- Guides and seals the push pin that lowers a hydraulic jack, and keeps the pin from coming out.
- Measured from the floor of its port's spot face, which lies 6 mm below the base's surface in a 25.4 mm well.
- Port: M12 x 1, tapped 10.5 mm deep, with a copper ring 12 x 16 x 1.5 mm.
- Pin: hardened steel, 5.96 mm, sliding 2 mm. Its 9.8 mm flange must rest against the gland 10 mm deep, pressed by a 35 N spring.
- O-ring 6 x 1.5 mm on the pin. Inside is return oil at low pressure; outside, dust and disinfectant.
- Tightened with 20 N m, by a 17 mm socket.
- One per jack, 4,000 a year.

Brass runs well against a hardened pin and needs no plating against disinfectant, so I turn the gland from 17 mm hexagon C360. Thread, sealing shoulder and reamed 6 mm bore come from one chucking, which keeps the pin square to the seat.

The shank is 11.5 mm long; less the copper ring, it ends 10 mm deep and stops the pin's flange there.

The O-ring sits in the head, outside the guide. The whole fit, about 13 mm long, therefore runs in oil, and dirt stops at the ring. Beyond it the mouth opens to 6.6 mm.

The hollow neck under the head is the weak section. I relieve it only to 10.6 mm, which leaves 60 mm². Tightening pulls with about 20 / (0.2 x 0.012) = 8.3 kN, or 139 MPa, and torsion adds to that, so the torque must be kept.

The part in CadQuery (millimetres):

```python
"""Release gland; z = 0 is the shoulder under its head, 1.5 mm (the copper ring) above the spot face's floor, and z points out of the base."""

from math import cos, radians, tan
import cadquery as cq

LEAD_IN = 0.5
SMALL_GROOVE = 2
PLUG_HEAD = 5
GLAND_AF = 17
PIN_D = 6
GLAND_THREAD = 12
GLAND_SHANK = 11.5
GLAND_NOSE_D = 10
GLAND_NOSE = 2
GLAND_RELIEF = 2
GLAND_RELIEF_D = 10.6  # just under the thread's root, since the hollow brass neck carries the copper ring's clamping force
GLAND_GROOVE_D, GLAND_GROOVE_AT, GLAND_MOUTH_D = 8.5, 2, 6.6  # O-ring 6 x 1.5 wipes the pin at the mouth, so the whole fit runs in oil


def turned(*corners):
    """A solid of revolution about z, from the (diameter, z) corners of its section."""
    outline = [(d / 2, z) for d, z in corners]
    return cq.Workplane("XZ").polyline(outline).close().revolve(360, (0, 0, 0), (0, 1, 0))


def hexagon(af, z, height):
    """A hexagon head whose upper corners are turned off at 30 degrees."""
    head = cq.Workplane("XY", origin=(0, 0, z)).polygon(6, af / cos(radians(30))).extrude(height)
    return head.cut(turned((af - 1, z + height), (af + 7, z + height), (af + 7, z + height - 4 * tan(radians(30)))))


nose = GLAND_NOSE - GLAND_SHANK
gland = (
    turned(
        (0, 0), (GLAND_RELIEF_D, 0), (GLAND_RELIEF_D, -GLAND_RELIEF), (GLAND_THREAD, -GLAND_RELIEF),
        (GLAND_THREAD, nose + (GLAND_THREAD - GLAND_NOSE_D) / 2),
        (GLAND_NOSE_D, nose), (GLAND_NOSE_D, -GLAND_SHANK), (0, -GLAND_SHANK),
    )
    .union(hexagon(GLAND_AF, 0, PLUG_HEAD))
    .cut(cq.Workplane("XY", origin=(0, 0, -GLAND_SHANK)).circle(PIN_D / 2).extrude(GLAND_SHANK + PLUG_HEAD))
    .faces("<Z").edges(cq.selectors.RadiusNthSelector(0)).chamfer(LEAD_IN)
)

seat = cq.Workplane("XY", origin=(0, 0, GLAND_GROOVE_AT))
gland = (
    gland
    .cut(seat.circle(GLAND_GROOVE_D / 2).extrude(SMALL_GROOVE))
    .cut(seat.circle(GLAND_MOUTH_D / 2).extrude(PLUG_HEAD))
)

result = gland
```
